The tilting frame of a test table carries a temperature chamber and, below it, a roll drive. It turns endlessly on two level shafts: 11 kN in any attitude, 650 N m at each shaft. Six a year; the shop has no boring mill.

From the crossing of the axes (x along the shafts, z up):

- Shafts: faces at x ±681, with 3 mm fitting plates between them and the frame, 260 mm flanges, 150 mm pilots, 12 M12 on 228 mm. Cables and hoses enter through them.
- Roll drive: 272 mm flange at z -440, 232 mm body, eight M8 on 252 mm. Water drips round it and must be led off.
- Chamber: 1,006 wide, lowered in from above; supports at z -414. Its strips bolt on at y ±230 with M10: nine at 116 pitch at x ±545, centred on z 192; seven at 147 pitch at z -442.
- Top beam: joint at z 815, M12 at x ±564 and ±640, y ±150; 10 mm dowels at x 602, y 165 and x -602, y -165.
- Drive cover: z -718, M5 at x ±310, y 0 and ±200, and at x ±150, y ±219.6.
- Also at z -718: M12 for balance weights at x ±490, y -185, and for trim plates at x ±233, y -165 and -15; M6 for an earth wire at x -230, y 120.
- Stow lock's eye: two M6 at x 668, y -235, z -361 and -407.
- Hose glands: M25 × 1.5 at x 630, y 235, z 160 and 240.

Yoke arms stand at x ±712, and their bearing housings reach in to x ±692.

The chamber comes in from above, so the casting is a U that the top beam closes. Aluminium A356 keeps the turning mass low. Hollow legs, 168 × 470 mm, give stiffness and a path for cables and hoses.

It is sand cast with side walls of 15 mm and faces of 21 mm. The strips' lands are milled 5 mm into the faces, which leaves 16 mm for M10 threads. Under shafts and beam the metal is 32 mm thick. Each shaft screw sees 650 / 0.114 / 12 = 475 N from the torque.

Round holes in the legs' inner walls hold the core and let the sand out. Until the chamber is in, they also give a hand access to the cables.

The roll drive's seat lies in a gutter, 304 mm across and 26 mm deep, with two M12 × 1 drains.

Without a boring mill, the two shaft seats are cut one after the other. Plates ground to fit behind the shaft flanges then tilt both shafts onto the line through the two bores. They can't make that line square to the roll axis: for that the pilots have 0.1 mm of play all round, so, measured from the roll drive's seat, one bore may lie at most 0.2 mm higher than the other.

CAD program (FreeCAD, mm):

```python
"""Frame."""

import math
import FreeCAD as App
import Part
from FreeCAD import Vector

PITCH_Z = 2100                      # height above the floor of the axes' crossing, which is the origin here
STOCK = 4                           # left on cast faces that are machined
HOUSING_X = 970
FIT_T = 3                           # fitting plates behind the stub shafts' flanges, ground to bring the shafts in line
STUB_Z0, STUB_FLANGE_R, STUB_BOLT_R = -289, 130, 114
STUB_PILOT_R = 75
FRAME_X = 682
FRAME_Y = 235
FRAME_Z0 = -718
FRAME_SEAM = 815
FRAME_FOOT_X = 647
FRAME_KNEE_Z = -662
WINDOW_X, WINDOW_Z0 = 514, -414
FRAME_WALL, FRAME_FACE, FRAME_PAD = 15, 21, 32
SEAT_Y, SEAT_W = 230, 76            # milled lands under the mounting strips
CHAMBER_X, CHAMBER_Z, CHAMBER_H = 503, 205, 605
CHAMBER_Z0 = CHAMBER_Z - CHAMBER_H
STRIP_HOLE = 42
STRIP_L = 990
SIDE_STRIP_Z = 192
SIDE_PITCH = 116
END_PITCH = 147
TRAY_X = 297
TRAY_Y = 231
TRAY_T = 1.9
TRAY_LIP = 20
WEIGHT_X = 490
WEIGHT_Y = -185
TRIM_X = 233
TRIM_Y = -90
R_SEAT_Z = -440
R_BODY_R = 116
R_BOLT_R = 126
R_GUTTER_R = 152
PITCH_LOCK_Z = 1716
LOCK_EYE_X = 668
FRAME_EARTH = (-230, 120, FRAME_Z0)
THREAD_PITCH = {3: 0.5, 4: 0.7, 5: 0.8, 6: 1.0, 8: 1.25, 10: 1.5, 12: 1.75, 16: 2.0, 20: 2.5}
TAP_DRILL = {3: 2.5, 4: 3.3, 5: 4.2, 6: 5.0, 8: 6.8, 10: 8.5, 12: 10.2, 16: 14.0, 20: 17.5}
DOWEL_D = 10
POINT = 0.18                        # length of a 140 degree drill's point, in diameters
CAST_BREAK = 1                      # chamfers on the cut edges that a hand meets, of castings
UP, DOWN, BACK, FRONT = Vector(0, 0, 1), Vector(0, 0, -1), Vector(0, 1, 0), Vector(0, -1, 0)
BOTH = (1, -1)


def polar(radius, angle, z=0.0):
    return radius * math.cos(math.radians(angle)), radius * math.sin(math.radians(angle)), z


def circle_of(radius, count, z=0.0, start=0.0):
    return [polar(radius, start + 360 * k / count, z) for k in range(count)]


def row(pitch, count):
    return [pitch * (k - (count - 1) / 2) for k in range(count)]


def mirrored(half):
    """A whole outline from its right half."""
    return [*half, *[(-x, z) for x, z in reversed(half)]]


def prism(points, start, end):
    """Extrudes an outline of (x, z) points along y."""
    outline = [Vector(x, start, z) for x, z in points]
    return Part.Face(Part.makePolygon(outline + outline[:1])).extrude(Vector(0, end - start, 0))


def block(x0, x1, y0, y1, z0, z1):
    return Part.makeBox(abs(x1 - x0), abs(y1 - y0), abs(z1 - z0), Vector(min(x0, x1), min(y0, y1), min(z0, z1)))


def oblong(bounds, along, radius):
    """A block with its edges along one axis rounded."""
    box = block(*bounds)
    return box.makeFillet(radius, [e for e in box.Edges if abs(e.tangentAt(e.FirstParameter).dot(along)) > 0.9])


def hollow(points, start, end, radius):
    """The room that a sand core leaves: a prism with all its edges rounded."""
    room = prism(points, start, end)
    return room.makeFillet(radius, room.Edges)


def bored(points, along, d, depth):
    """Cutters for like holes: where they start, which way they go, and how deep."""
    return [Part.makeCylinder(d / 2, depth, Vector(*p), along) for p in points]


def tapped(points, along, size, depth, blind=True):
    """Threads are drawn at the major diameter."""
    cutters = bored(points, along, size, depth)
    if blind:
        drill = TAP_DRILL[size]
        drilled = depth + 2 * THREAD_PITCH[size]    # depth at the drill's full diameter
        cutters += bored(points, along, drill, drilled)
        cutters += [Part.makeCone(drill / 2, 0, POINT * drill, Vector(*p) + along * drilled, along) for p in points]
    return cutters


LOCK_EYE_SCREWS = row(46, 2)
STUB_SEAT_X = HOUSING_X + STUB_Z0 - FIT_T
BEAM_BOLTS = [(s * x, y) for s in BOTH for x in (564, 640) for y in row(300, 2)]
BEAM_DOWELS = [(s * 602, s * 165) for s in BOTH]
BEAM_DUCT = (572, 624, -100, 100)
SIDE_SCREWS = row(SIDE_PITCH, 9)
END_SCREWS = row(END_PITCH, 7)
SEAT_T = FRAME_FACE - (FRAME_Y - SEAT_Y)
TRAY_SCREWS = [(s * (TRAY_X + TRAY_LIP - 7), y) for s in BOTH for y in row(200, 3)]
CLEAT_W = 19.05
CLEAT_Y = TRAY_Y - TRAY_T - CLEAT_W / 2
CLEAT_BOLTS = row(300, 2)
TRIM_BOLTS = row(150, 2)
HOSE_X, HOSE_Z = 630, (240, 160)
GUTTER_DRAINS, GUTTER_T, SPOUT_X = circle_of(R_GUTTER_R - 8, 2, R_SEAT_Z, 45), 22, 400   # tubes lead the water out beside the drive box
FRAME_HOLES = {
    **{f"strips {s}": tapped([(t * (CHAMBER_X + STRIP_HOLE), s * SEAT_Y, SIDE_STRIP_Z + z) for t in BOTH for z in SIDE_SCREWS] + [(x, s * SEAT_Y, CHAMBER_Z0 - STRIP_HOLE) for x in END_SCREWS],
                             Vector(0, -s, 0), 10, SEAT_T + 2, False) for s in BOTH},
    **{f"shaft {s}": tapped([(s * STUB_SEAT_X, y, z) for y, z, _ in circle_of(STUB_BOLT_R, 12, start=15)], Vector(-s, 0, 0), 12, FRAME_PAD, False) for s in BOTH},
    "beam": tapped([(x, y, FRAME_SEAM) for x, y in BEAM_BOLTS], DOWN, 12, FRAME_PAD, False),
    "dowels": bored([(x, y, FRAME_SEAM) for x, y in BEAM_DOWELS], DOWN, DOWEL_D, FRAME_PAD),
    "roll": tapped(circle_of(R_BOLT_R, 8, R_SEAT_Z, 22.5), DOWN, 8, GUTTER_T, False),
    "drains": bored(GUTTER_DRAINS, DOWN, 12, GUTTER_T),
    "spouts": bored([(math.copysign(SPOUT_X, x), y, FRAME_Z0) for x, y, _ in GUTTER_DRAINS], UP, 8.5, FRAME_FACE),
    "earth": tapped([FRAME_EARTH], UP, 6, 12),
    "tray": tapped([(x, y, FRAME_Z0) for x, y in TRAY_SCREWS], UP, 5, 12),
    "cleats": tapped([(x, s * CLEAT_Y, FRAME_Z0) for s in BOTH for x in CLEAT_BOLTS], UP, 5, 12),
    "weights": tapped([(s * WEIGHT_X, WEIGHT_Y, FRAME_Z0) for s in BOTH], UP, 12, FRAME_FACE, False),
    "trim": tapped([(s * TRIM_X, TRIM_Y + y, FRAME_Z0) for s in BOTH for y in TRIM_BOLTS], UP, 12, FRAME_FACE, False),
    "lock eye": tapped([(LOCK_EYE_X, -FRAME_Y, PITCH_LOCK_Z - PITCH_Z - x) for x in LOCK_EYE_SCREWS], BACK, 6, 13),
    "hoses": bored([(HOSE_X, FRAME_Y, z) for z in HOSE_Z], FRONT, 25, FRAME_FACE)}
LEG_WINDOWS = [(0, 100), (500, 90)]    # height and radius of the core holes in each leg's inner wall
FRAME_OUTLINE = mirrored([(FRAME_FOOT_X, FRAME_Z0 - STOCK), (FRAME_FOOT_X, FRAME_Z0), (FRAME_X, FRAME_KNEE_Z), (FRAME_X, FRAME_SEAM + STOCK), (WINDOW_X, FRAME_SEAM + STOCK), (WINDOW_X, WINDOW_Z0)])


def frame_body():
    """The frame as cast, still solid. Cheek cores form its flat sides."""
    return prism(FRAME_OUTLINE, -FRAME_Y, FRAME_Y)


def frame_core(prints=10):
    w, y = FRAME_WALL, FRAME_Y - FRAME_FACE
    floor = FRAME_Z0 + FRAME_FACE
    core = hollow(mirrored([(FRAME_FOOT_X - 8, floor), (FRAME_X - w, FRAME_KNEE_Z + 8), (FRAME_X - w, FRAME_SEAM - FRAME_PAD), (WINDOW_X + w, FRAME_SEAM - FRAME_PAD), (WINDOW_X + w, WINDOW_Z0 - w)]), -y, y, 8)
    gutter_z = R_SEAT_Z - GUTTER_T
    walls = [Part.makeCone(R_GUTTER_R + 6, R_GUTTER_R + 30, WINDOW_Z0 - gutter_z, Vector(0, 0, gutter_z))]
    rooms = [
        Part.makeCylinder(R_BODY_R - STOCK, WINDOW_Z0 - R_SEAT_Z + 30, Vector(0, 0, R_SEAT_Z - 30)),
        Part.makeCylinder(R_GUTTER_R - STOCK, WINDOW_Z0 + prints - R_SEAT_Z - STOCK, Vector(0, 0, R_SEAT_Z + STOCK)),
        Part.makeCylinder(170, floor + 10 - FRAME_Z0 + prints, Vector(0, 0, FRAME_Z0 - prints))]
    for s in BOTH:
        walls.append(prism([(s * (STUB_SEAT_X - FRAME_PAD + back), t * (STUB_FLANGE_R + 8 + 2 * back)) for t, back in ((-1, 30), (-1, 0), (1, 0), (1, 30))], -FRAME_Y, FRAME_Y))
        rooms.append(Part.makeCylinder(STUB_PILOT_R - STOCK, FRAME_X - 600 + prints, Vector(s * 600, 0, 0), Vector(s, 0, 0)))
        for z, radius in LEG_WINDOWS:
            rooms.append(Part.makeCylinder(radius, 560 - WINDOW_X + prints, Vector(s * 560, 0, z), Vector(-s, 0, 0)))
        rooms.append(oblong((s * BEAM_DUCT[0], s * BEAM_DUCT[1], *BEAM_DUCT[2:], FRAME_SEAM - 2 * FRAME_PAD, FRAME_SEAM + prints), UP, 15))
        rooms.append(Part.makeCylinder(80, 40 + prints, Vector(s * 350, 0, WINDOW_Z0 - 40)))
    return core.cut(walls).multiFuse(rooms).removeSplitter()


SIDE_SEAT = (SIDE_STRIP_Z - STRIP_L / 2 - 8, SIDE_STRIP_Z + STRIP_L / 2 + 8)
SEAT_CORNER = 10
FRAME_LANDS = [*[(*sorted((s * (WINDOW_X - 20), s * (CHAMBER_X + SEAT_W))), *SIDE_SEAT) for s in BOTH], (-CHAMBER_X, CHAMBER_X, CHAMBER_Z0 - SEAT_W, CHAMBER_Z0)]


def land(s, x0, x1, z0, z1):
    """A milled seat for a mounting strip in the back (s is 1) or the front, with its rim broken."""
    c = CAST_BREAK
    seat = oblong((x0, x1, s * SEAT_Y, s * FRAME_Y, z0, z1), BACK, SEAT_CORNER)
    inner = s * (FRAME_Y - c)
    rim = oblong((x0 - c, x1 + c, inner, s * (FRAME_Y + c), z0 - c, z1 + c), BACK, SEAT_CORNER + c)
    rim = rim.makeChamfer(c, [e for e in rim.Edges if abs(e.CenterOfMass.y - inner) < 1e-4])
    return [seat, rim]


frame = frame_body().cut(frame_core())
frame = frame.cut([
    block(-700, 700, -250, 250, FRAME_Z0 - 20, FRAME_Z0),
    block(-700, 700, -250, 250, FRAME_SEAM, FRAME_SEAM + 20)])
frame = frame.cut([
    Part.makeCylinder(R_BODY_R, 30, Vector(0, 0, R_SEAT_Z - 30)),
    Part.makeCone(R_BODY_R, R_BODY_R + 1, 1, Vector(0, 0, R_SEAT_Z - 1)),
    Part.makeCylinder(R_GUTTER_R, WINDOW_Z0 + 10 - R_SEAT_Z, Vector(0, 0, R_SEAT_Z))])
for s in BOTH:
    seat, inward = Vector(s * STUB_SEAT_X, 0, 0), Vector(-s, 0, 0)
    frame = frame.cut([
        Part.makeCylinder(STUB_FLANGE_R + 3, 20, seat, Vector(s, 0, 0)),
        Part.makeCylinder(STUB_PILOT_R, FRAME_PAD + 1, seat, inward),
        Part.makeCone(STUB_PILOT_R + 1, STUB_PILOT_R, 1, seat, inward)])
    for bounds in FRAME_LANDS:
        frame = frame.cut(land(s, *bounds))
    corner = [Vector(-FRAME_X, s * y, z) for y, z in ((FRAME_Y - CAST_BREAK, FRAME_Z0), (FRAME_Y, FRAME_Z0), (FRAME_Y, FRAME_Z0 + CAST_BREAK))]
    frame = frame.cut(Part.Face(Part.makePolygon(corner + corner[:1])).extrude(Vector(2 * FRAME_X, 0, 0)))
frame = frame.removeSplitter()
for cutters in FRAME_HOLES.values():
    frame = frame.cut(cutters)

result = frame.removeSplitter()
Part.show(result)
```
